We need the screw cap for a centrifuge tube that holds a removable filter insert. Measure from the tube's rim.

- **Tube neck:** plain, 29.7 mm across, for the first 1.0 mm. A right-hand thread, 31.5 mm across, 0.7 mm deep, two starts at 2 mm pitch, runs from 1.4 to 7.4 mm below the rim.
- **Insert:** its flange, 29.9 mm across, stands 5 mm above the rim.
- **Liner:** a foam disc, 31.5 x 1 mm, stays in the cap and seals at 0.7 mm thick.

The cap must seal on the flange with the whole thread engaged. With the insert out, it must seal on the rim itself.

Neighbouring caps stand at 36 mm pitch, so stay under 35.5 mm. Nothing may rise more than 10 mm above the rim. Gloved hands turn it. We make 500,000 a year and have no unscrewing moulds.

Two closed positions, 5 mm apart, set the inside. With the insert in, the tube's thread ends 14.3 mm from the cap's outer face, so the cap is 14.7 mm high. With the insert out, the thread starts only 3.3 mm from that face. The liner's bead ends at 3.0 mm, which leaves 0.3 mm to spare.

Injection-moulded HDPE suits a cap that must be stripped off its core: over a thread 0.7 mm deep it stretches 1.4 / 30.1 = 4.7%. The bead stands only 0.4 mm proud, so the liner can be pushed past it and stays behind it.

The roof is 1.2 mm thick. The outside widens from 33.7 to 34.3 mm at the mouth, inside the 35.5 mm limit. For gloves there are 80 flutes, 0.25 mm deep, which stop at a plain band 0.8 mm high at the mouth. The gate sits in a 0.3 mm dimple in the roof, so its pip doesn't stand proud.

The model, in CadQuery:

```python
"""Cap, mouth up: z runs from the outside of its roof. The tube's rim lies at RIM_AT with the insert in, at FLANGE_AT without it."""

import cadquery as cq

DIMPLE_DEEP, PIP_D = 0.3, 1.2  # a gate is sunk in a dimple, so that its pip stays within the face
THREAD_D = 31.5
THREAD_L = 6
CAP_H, CAP_TOP_D, CAP_MOUTH_D, CAP_MOUTH_BORE, CAP_EDGE_R, CAP_RIM_R = 14.7, 33.7, 34.3, 32, 0.8, 0.2
FLUTES, FLUTE_D, FLUTE_DEEP, CAP_BAND = 80, 1.3, 0.25, 0.8
ROOF, ROOF_R, CAP_DIMPLE_D = 1.2, 0.3, 4
LINER_T = 1
LINER_SQUEEZED = 0.7
BEAD_DEEP, BEAD_H, BEAD_Z = 0.4, 0.8, ROOF + LINER_T  # the ring that keeps the liner in the roof
THREAD_Z = 1.4
FLANGE_T = 5
FLANGE_AT = ROOF + LINER_SQUEEZED
RIM_AT = FLANGE_AT + FLANGE_T
THREAD_AT = RIM_AT + THREAD_Z


def dimple(d, z, inward):
    """The ring that is sunk round a gate's pip."""
    floor = z + inward * DIMPLE_DEEP
    return (
        cq.Workplane("XZ")
        .polyline([(PIP_D / 2, z), (PIP_D / 2, floor), (d / 2 - DIMPLE_DEEP, floor), (d / 2, z)])
        .close()
        .revolve(360, (0, 0, 0), (0, 1, 0))
    )


thread_end = THREAD_AT + THREAD_L
cap = (
    cq.Workplane("XZ")
    .polyline([
        (0, 0), (CAP_TOP_D / 2, 0), (CAP_MOUTH_D / 2, CAP_H), (CAP_MOUTH_BORE / 2, CAP_H),
        (THREAD_D / 2, thread_end), (THREAD_D / 2, BEAD_Z + BEAD_H),
        (THREAD_D / 2 - BEAD_DEEP, BEAD_Z + BEAD_DEEP), (THREAD_D / 2, BEAD_Z),
        (THREAD_D / 2, ROOF), (0, ROOF),
    ])
    .close()
    .revolve(360, (0, 0, 0), (0, 1, 0))
)
cap = cap.faces("<Z").edges().fillet(CAP_EDGE_R)
cap = cap.faces(">Z").edges().fillet(CAP_RIM_R)
cap = cap.edges(cq.selectors.BoxSelector((-1, -1, ROOF - 0.1), (1, 1, ROOF + 0.1))).fillet(ROOF_R)

# Grip: flutes follow the skirt and leave ribs between them and a plain band at the mouth
skirt = cq.Plane(
    origin=((CAP_TOP_D + FLUTE_D) / 2 - FLUTE_DEEP, 0, 0),
    xDir=(0, 1, 0),
    normal=((CAP_MOUTH_D - CAP_TOP_D) / 2, 0, CAP_H),
)
flute = cq.Workplane(skirt).circle(FLUTE_D / 2).extrude(CAP_H - CAP_BAND).val()
flutes = cq.Workplane("XY").polarArray(0, 0, 360, FLUTES).eachpoint(lambda loc: flute.moved(loc))
cap = cap.cut(flutes)
cap = cap.cut(dimple(CAP_DIMPLE_D, 0, 1))

result = cap
```
